Keeps a robot's cables off a fast hollow shaft.

- Datum: the top face of a reducer's output ring, square to the shaft. This face has three M3 threads on a 57 mm circle, 4.8 mm deep.
- Shaft: 36 mm bore, on the same axis, open at both ends, which lie 1 mm and 83 mm below the datum. It spins at up to 3,840 rpm and must never touch the cables.
- Cables: eleven loose sleeved leads and a 4 mm air tube, in a bundle of about 20 mm. They stand still below, while the ring turns 170° each way.
- Load: only the leads leaning on it.
- Grease is present. 40 are needed a year.

The shaft's bore moves at 7 m/s, which would soon wear through a sleeve. The tube therefore belongs on the slow output ring, where leads only creep over it. Acetal suits that: it is slippery, takes grease and turns cleanly. For 40 a year it is turned from bar, and the screw holes are drilled afterwards.

An outside of 34.5 mm leaves 0.75 mm all round to the spinning bore. With a 1.5 mm wall the passage is 31.5 mm, so a 20 mm bundle can shift and twist. The tube reaches 84 mm down, 1 mm past the shaft's end, to keep the leads off that edge.

A 2 mm flange of 65 mm diameter takes the three screws. Both mouths are chamfered inside, 1 mm at the top and 0.5 mm at the bottom, because the leads bend there.

CAD program (CadQuery, mm):

```python
"""Cable tube 1."""

import cadquery as cq

GEAR_L = 50
SHAFT_D, SHAFT_BORE = 45, 36
TUBE_BOLT_PCD = SHAFT_D + 12
TUBE_FLANGE_T = 2
HUB_L = 12.5
CIRCLIP_T, CIRCLIP_MARGIN = 1.75, 3.75  # DIN 471
CLEARANCE = 3.4
INPUT_SHOULDER = -15  # Its height over the face of the reducer's hub.
SHAFT_END_L = HUB_L + CIRCLIP_T + CIRCLIP_MARGIN


def cable_tube():
    """Keeps the harness off the spinning hollow shaft"""
    r, end, rim = SHAFT_BORE / 2 - 0.75, INPUT_SHOULDER - SHAFT_END_L - GEAR_L - 1, SHAFT_D / 2 + 10
    outside = [(r, end), (r, 0), (rim, 0), (rim, TUBE_FLANGE_T)]
    inside = [(r - 1, end), (r - 1.5, end + 0.5), (r - 1.5, TUBE_FLANGE_T - 1), (r - 0.5, TUBE_FLANGE_T)]
    return (
        cq.Workplane("XZ")
        .polyline(outside + inside[::-1])
        .close()
        .revolve(360, (0, 0), (0, 1))
        .faces(">Z")
        .workplane(origin=(0, 0, 0))
        .polarArray(TUBE_BOLT_PCD / 2, 90, 360, 3)
        .hole(CLEARANCE)
    )


result = cable_tube()
```
